Along each side of a short roller conveyor, a guide leads cartons up to 250 mm wide and covers the chains and sensors beside the lane. With the datum at the middle of the conveyor's top, x across the lane and y along it, the roller tops lie 47.5 mm down, M4 nuts sit under the top at x = 189, y = 0 and ±80, the end wall's inner face is at x = 198.5, and the side walls, 1.5 mm thick with outer faces at y = ±215, run into it in corners of 18.5 mm inside radius and have openings that reach to x = 173.5 and 103 mm down. Light beams cross the lane at y = ±107, 16 mm down, and flat bands of light 20 mm wide at y = ±198, 22 mm down; a braking vehicle pushes a 30 kg load against the guide with 36 N, and 200 are needed a year. On the side where the chains run, a comb of 1.5 mm stainless sheet is welded under the guide's top, from x = 142 to 143.5, and reaches down between the rollers.

Cartons rub along this piece, so paint would wear through. I use 1.5 mm stainless sheet, laser-cut, folded and passivated.

The guiding face stands at x = 135, so two guides leave a lane of 270 mm, 20 mm more than the widest carton. It hangs 37 mm from the top and ends 10.5 mm above the rollers. A finger passes through that gap, so on the chain side the guide must not run without the comb behind it. From y = ±168 it flares by 10°, to catch a carton that arrives off line. With 36 N at its lower edge, spread over 300 mm, the bend sees about 12 MPa.

The top reaches to x = 198, just short of the end wall. At each end another flange drops 103 mm and closes the side opening beside the lane.

The beams pass through 36 × 12 mm windows, and the bands through 22 × 5 mm slits in the flares. Three 4.5 mm holes take the screws.

CAD program (FreeCAD, mm):

```python
"""Guide. Guides the load, and covers chains and sensors. Its top face lies at z = 0."""

from math import radians, sqrt, tan
import FreeCAD as App
import Part
from FreeCAD import Vector

THIN = 1.5
CLEAR = {3: 3.4, 4: 4.5, 5: 5.5, 6: 6.6, 8: 9}
EDGE_BREAK, SHORT_EDGE = 0.2, 15  # cut edges longer than 15 are brushed to this chamfer
BOTH = (-1, 1)
DECK_TOP = 455
PED_L, PED_W, PED_H, PED_R = 400, 430, 600, 20
TOP = DECK_TOP + PED_H
MOUTH_X = 173
GUIDE_X, GUIDE_H, FLARE, FLARE_Y, TRIM_DROP = 135, 37, 10, 168, 103
GUIDE_SCREW_X, GUIDE_SCREW_Y = 189, (-80, 0, 80)
EYE_Y, EYE_Z, EYE_WINDOW = 107, 1039, (36, 12)
EYE_SCREW_Z = EYE_Z - 6
BAND_Y = 198
BAND_SLIT = (22, 5)
UP = Vector(0, 0, 1)


def drill(sheet, places, d, depth=12):
    """Holes through the wall at each place."""
    return sheet.cut([Part.makeCylinder(d / 2, depth, Vector(x, y, -depth / 2)) for x, y in places])


def break_edges(sheet, t, size):
    """Breaks the cut edges on both skins of a sheet piece. The holes that follow stay square."""
    skins = [face for face in sheet.Faces if 2 * face.Area / sum(edge.Length for edge in face.Edges) > 1.2 * t]
    edges = [edge for face in skins for edge in face.Edges]
    cut_edges = [edge for edge in edges if sum(edge.isSame(other) for other in edges) == 1]
    return sheet.makeChamfer(size, [edge for edge in cut_edges if edge.Length > SHORT_EDGE])


def flange(a, b, height, t):
    """Bends a flange down from the edge a-b of a flat with its top at z = 0, which lies to the left of that edge. Height is measured outside."""
    along = (b - a).normalize()
    out = along.cross(UP)

    def at(u, z):
        return a + out * u + UP * z

    def bend(r):
        return Part.Arc(at(0, r - 2 * t), at(r * sqrt(0.5), r * sqrt(0.5) - 2 * t), at(r, -2 * t)).toShape()

    wall = Part.makePolygon([at(t, -2 * t), at(t, -height), at(2 * t, -height), at(2 * t, -2 * t)])
    section = Part.Wire([bend(t), *wall.Edges, bend(2 * t), Part.makeLine(at(0, 0), at(0, -t))])
    return Part.Face(section).extrude(b - a)


def window(size, radius, place, angle):
    """Cutter for a rounded window in an upright wall that runs at the angle to the x axis."""
    length, height = size
    depth = 4 * THIN
    box = Part.makeBox(length, depth, height, Vector(-length / 2, -depth / 2, -height / 2))
    box = box.makeFillet(radius, [edge for edge in box.Edges if edge.BoundBox.YLength > depth / 2])
    return box.rotated(Vector(0, 0, 0), UP, angle).translated(place)


x0, x1, y1 = GUIDE_X + 2 * THIN, PED_L / 2 - THIN - 0.5, PED_W / 2 - THIN
tip = x0 + (y1 - FLARE_Y) * tan(radians(FLARE))

# flat top with rounded outer corners
r = PED_R - THIN
y2 = y1 - 0.3
cx, cy = x1 - r, y2 - r
k = r * sqrt(0.5)
outline = Part.makePolygon([
    Vector(cx, y2, 0), Vector(MOUTH_X, y2, 0), Vector(MOUTH_X, y1, 0), Vector(tip, y1, 0), Vector(x0, FLARE_Y, 0),
    Vector(x0, -FLARE_Y, 0), Vector(tip, -y1, 0), Vector(MOUTH_X, -y1, 0), Vector(MOUTH_X, -y2, 0), Vector(cx, -y2, 0),
])
profile = Part.Wire([
    *outline.Edges,
    Part.Arc(Vector(cx, -y2, 0), Vector(cx + k, -cy - k, 0), Vector(x1, -cy, 0)).toShape(),
    Part.makeLine(Vector(x1, -cy, 0), Vector(x1, cy, 0)),
    Part.Arc(Vector(x1, cy, 0), Vector(cx + k, cy + k, 0), Vector(cx, y2, 0)).toShape(),
])
flat = Part.Face(profile).extrude(Vector(0, 0, -THIN))

flanges = [flange(Vector(x0, FLARE_Y - 1, 0), Vector(x0, 1 - FLARE_Y, 0), GUIDE_H, THIN)]
windows = []
for s in BOTH:
    root, end = Vector(x0, s * FLARE_Y, 0), Vector(tip, s * y1, 0)
    step = (end - root).normalize()
    flanges.append(flange(*(end - step, root + step)[::s], GUIDE_H, THIN))
    flanges.append(flange(*(Vector(MOUTH_X, s * y1, 0), Vector(tip + 1, s * y1, 0))[::s], TRIM_DROP, THIN))
    band = Vector(GUIDE_X + (BAND_Y - FLARE_Y) * tan(radians(FLARE)), s * BAND_Y, EYE_SCREW_Z - TOP)
    windows.append(window(BAND_SLIT, 1, band, s * (90 - FLARE)))
    windows.append(window(EYE_WINDOW, 3, Vector(GUIDE_X, s * EYE_Y, EYE_Z - TOP), 90))

guide = flat.multiFuse(flanges).removeSplitter()
guide = guide.cut(windows)
guide = break_edges(guide, THIN, EDGE_BREAK)
guide = drill(guide, [(GUIDE_SCREW_X, y) for y in GUIDE_SCREW_Y], CLEAR[4])

result = guide
Part.show(result)
```
